Function: cover the tail of the robot's right side module, and carry the side skin and inner wall that are welded to it.

Interfaces, with x rearward from the robot's middle, v outward from the tyre plane and z from the ground:
1. A 10 mm steel tail plate leans 8° rearward from x = 1,118 at z = 905. It has M10 threads at (v, z) = (-135, 1,018), (-12, 1,018), (-118, 937) and (80, 937).
2. A rail with its top at z = 1,333 ends at x = 476 and has an M6 thread at x = 460, v = -190.
3. The side hood's upper rear corner is clipped from (762, -28) to (480, -111) in x and v. Keep 6 mm away, measured in v.
4. The inner wall stands at v = -212.
5. The side skin meets the tail between (240, 956) and (114, 1,187) in v and z.
6. A marker lamp with a 22 mm barrel faces rearward.
7. A scanner's arm, a level tube of 33.7 mm with its axis at z = 931, runs out under the tail's outer corner, 31° rearward of straight outward. Its axis crosses the tail at v = 232. Leave it free.

It must lift off for repair. Outdoor use; 30 a year.

I fold one 2 mm sheet of aluminium 5052 into the tail face, a slope, a flatter piece beside the hood and a tab for the rail. The three bends are parallel, so an ordinary press brake makes them and the side skin and wall can be welded to straight edges.

The tail face lies on the leaning plate and is held by four M10 bolts in 11 mm holes. These carry the cowl. One 6.6 mm hole in the 40 mm tab then ties its front end to the rail. With five screws out, once the skirt, roof edge and leads are freed too, the whole tail lifts away.

Beside the hood the edge runs parallel to the clipped corner and 6 mm inboard of it. The lamp has a 22.3 mm hole at v = 168, z = 1,016, outboard of the plate, so its nut can be reached. It is powder coated after welding.

CAD program (OpenSCAD, mm):

```openscad
// Rear cowl right.

$fn = 96;

SKIN = 2;  // all covers
CLEAR_6 = 6.6;  // clearance holes, ISO 273
CLEAR_10 = 11;
PANEL_HOLE = 22.3;
DECK_IN = -212;
DECK_OUT = 280;
RIDGE_V = -190;
HOOD_R = 643;
HOOD_CENTRE = [-320, 725];
HOOD_X = 762;
HOOD_GAP = 6;
KNEE = acos((DECK_OUT - HOOD_CENTRE[0]) / HOOD_R);
HOOD_CORNER = 63;  // degrees round the hood's centre
HOOD_TOP = 71;
CROWN_X = 480;
TAB = 40;
TAIL_FOOT = [1118, 905];
TAIL_LEAN = 8;
TAIL_CORNER_V = 240;
TAIL_RISE = 232;
TAIL_NOTCH_V = 150;
TAIL_BOLTS = [[-135, 1018], [-12, 1018], [-118, 937], [80, 937]];  // v, z
TAIL_LAMP = [168, 1016];
ROOF_SCREW_X = 460;
FAN_NIB = 9;  // the narrow end of each facet of a cowl's flank
eps = 0.01;

// v and z on the hood's curve
function on_hood(angle) = HOOD_CENTRE + HOOD_R * [cos(angle), sin(angle)];

function tail_x(z) = TAIL_FOOT[0] + (z - TAIL_FOOT[1]) * tan(TAIL_LEAN);

KNEE_Z = on_hood(KNEE)[1];
CROWN_V = on_hood(HOOD_TOP)[0];
ROOF_Z = on_hood(HOOD_TOP)[1];
TAIL_OUT = [cos(TAIL_LEAN), 0, -sin(TAIL_LEAN)];

// The fourth corner of a flat facet on the bend a-b: it lies on the plane
// with the normal boundary, so far from corner.
function next_corner(a, b, new, corner, boundary, length) =
    let (normal = cross(b - a, new - a),
         along = cross(normal, boundary),
         way = along / norm(along))
    corner + way * length * sign(way * cross(normal, b - a));

// Bend lines of the rear cowl's flank, from the hood's edge to the tail
function rear_bend(k) =
    k == 0
    ? [[HOOD_X, DECK_OUT, KNEE_Z], [tail_x(KNEE_Z), TAIL_CORNER_V, KNEE_Z]]
    : let (last = rear_bend(k - 1),
           p = on_hood(KNEE + (HOOD_CORNER - KNEE) * k / 5),
           new = [HOOD_X, p[0], p[1]])
      [new, next_corner(last[0], last[1], new, last[1], TAIL_OUT,
                        k == 1 ? TAIL_RISE : FAN_NIB)];

REAR_BENDS = [for (k = [0:5]) rear_bend(k)];
top = REAR_BENDS[5][0];
corner = REAR_BENDS[5][1];

// Bend corners of the roof, x and z
crown_at = [CROWN_X, ROOF_Z];
hood_at = [top[0], top[2]];
tail_at = [corner[0], corner[2]];

// Downward pitch of each facet
function pitch(a, b) = atan2(a[1] - b[1], b[0] - a[0]);
crown_pitch = pitch(crown_at, hood_at);
roof_pitch = pitch(hood_at, tail_at);
tail_pitch = 90 + TAIL_LEAN;

// Length that a bend takes from the facets beside it
function setback(turn) = SKIN * tan(turn / 2);
crown_back = setback(crown_pitch);
hood_back = setback(roof_pitch - crown_pitch);
tail_back = setback(tail_pitch - roof_pitch);

crown_length = norm(hood_at - crown_at);
roof_length = norm(tail_at - hood_at);

// Outer edges of the facets, v at a distance from the facet's upper bend
crown_edge = CROWN_V - HOOD_GAP;
function crown_v(s) = crown_edge + (top[1] - HOOD_GAP - crown_edge) * s / crown_length;
function roof_v(s) = top[1] + (corner[1] - top[1]) * s / roof_length;

// Distance down the tail from its upper bend
function down(z) = (corner[2] - z) / cos(TAIL_LEAN);
nib = REAR_BENDS[4][1];
tail_v = corner[1] + (nib[1] - corner[1]) * tail_back / down(nib[2]);

// A flat plate; its outline has x down the slope and y across the cowl
module facet(origin, slope) {
    translate([origin[0], 0, origin[1]])
        rotate([0, slope, 0])
            linear_extrude(SKIN)
                children();
}

// A bend from one pitch to the next, with inner radius SKIN
module bend(origin, from, to, v1) {
    function way(a) = [cos(a), -sin(a)];
    function out(a) = [sin(a), cos(a)];
    centre = origin - way(from) * setback(to - from) - out(from) * SKIN;
    steps = max(2, ceil($fn * (to - from) / 360));
    angles = [for (k = [0:steps]) from + (to - from) * k / steps];
    translate([0, v1, 0])
        rotate([90, 0, 0])
            linear_extrude(v1 - DECK_IN)
                polygon(concat(
                    [centre + out(from) * 2 * SKIN - way(from) * eps],
                    [for (a = angles) centre + out(a) * 2 * SKIN],
                    [centre + out(to) * 2 * SKIN + way(to) * eps,
                     centre + out(to) * SKIN + way(to) * eps],
                    [for (k = [steps:-1:0]) centre + out(angles[k]) * SKIN],
                    [centre + out(from) * SKIN - way(from) * eps]));
}

// The tab that lies on the ridge tube
module tab() {
    facet(crown_at, 0)
        difference() {
            translate([-TAB, DECK_IN])
                square([TAB - crown_back, crown_edge - DECK_IN]);
            translate([ROOF_SCREW_X - CROWN_X, RIDGE_V])
                circle(d = CLEAR_6);
        }
}

// The facet beside the hood
module crown() {
    end = crown_length - hood_back;
    facet(crown_at, crown_pitch)
        polygon([[crown_back, DECK_IN], [end, DECK_IN],
                 [end, crown_v(end)], [crown_back, crown_edge]]);
}

module roof() {
    end = roof_length - tail_back;
    facet(hood_at, roof_pitch)
        polygon([[hood_back, DECK_IN], [end, DECK_IN],
                 [end, roof_v(end)], [hood_back, roof_v(hood_back)]]);
}

module tail() {
    foot = TAIL_FOOT[1];
    facet(tail_at, tail_pitch)
        difference() {
            polygon(concat(
                [[tail_back, DECK_IN], [tail_back, tail_v]],
                [for (k = [4:-1:0]) let (b = REAR_BENDS[k][1]) [down(b[2]), b[1]]],
                [[down(KNEE_Z), TAIL_NOTCH_V], [down(foot), TAIL_NOTCH_V],
                 [down(foot), DECK_IN]]));
            for (p = TAIL_BOLTS)
                translate([down(p[1]), p[0]])
                    circle(d = CLEAR_10);
            translate([down(TAIL_LAMP[1]), TAIL_LAMP[0]])
                circle(d = PANEL_HOLE);
        }
}

// no aerial on this side
union() {
    tab();
    bend(crown_at, 0, crown_pitch, crown_edge);
    crown();
    bend(hood_at, crown_pitch, roof_pitch, crown_v(crown_length - hood_back));
    roof();
    bend(tail_at, roof_pitch, tail_pitch, roof_v(roof_length - tail_back));
    tail();
}
```
